- A three-wheeled driverless pallet truck can lean sideways in a hard stop. This part catches it on the floor, 330 mm from the centreline, level with the drive wheel.
- It is fixed from below to a flat steel face, 60 mm in diameter and 21 mm above the floor, with an M8 thread that begins 6 mm above its middle.
- The screw is a button head, 14 across and 4.4 high. Its clamp goes through a bought steel sleeve: 11.8 in diameter and 4 long, then a flange 15.5 across and 1 thick under the head.
- In travel it stays at least 5 mm off the floor; it must land before the truck leans 2°.
- Worst load: 6.5 kN, if the drive wheel drops into a hole.
- It slides on painted concrete and must not mark it. Floor joints and sills pass under it.
- 200 a year.

Two degrees at 330 mm is 11.5 mm, so the gap has to lie between 5 and 11. I make the pad 14 mm thick, which leaves 7 mm and lets the truck lean 1.2°.

Nylon slides on concrete without marking it. At 200 a year it is turned from rod in one chucking, with no mould.

The lower edge is bevelled 10 mm inward over 5 mm of height, so that a sill lifts the pad instead of catching it. The floor face that remains, 40 mm outside and 16 inside, has 1,055 mm², and 6.5 kN on it is 6.2 MPa.

A 12 mm bore takes the sleeve through the first 4 mm, and a 16 mm counterbore hides flange and head. Steel carries the screw's clamp, so creep in the nylon cannot loosen it. Below the head, 4.6 mm can wear away before steel touches the floor.

CAD program (CadQuery, mm):

```python
"""Anti-tip pad. Slides on the floor without marking it; a steel sleeve takes the screw's clamp.

Drawn upside down: z is 0 on the face that meets the steel, and runs down toward the floor.
"""

import cadquery as cq

PAD_D = 60
PAD_H = 14
PAD_FLOOR = 4
PAD_BORE = 12


def spin(section):
    """Revolves a half section, given as (diameter, z), about z."""
    return (
        cq.Workplane("XZ")
        .polyline([(d / 2, z) for d, z in section])
        .close()
        .revolve(360, (0, 0, 0), (0, 1, 0))
    )


result = spin([(PAD_BORE, 0), (PAD_D, 0), (PAD_D, PAD_H - 5), (PAD_D - 20, PAD_H), (16, PAD_H), (16, PAD_FLOOR), (PAD_BORE, PAD_FLOOR)])
```
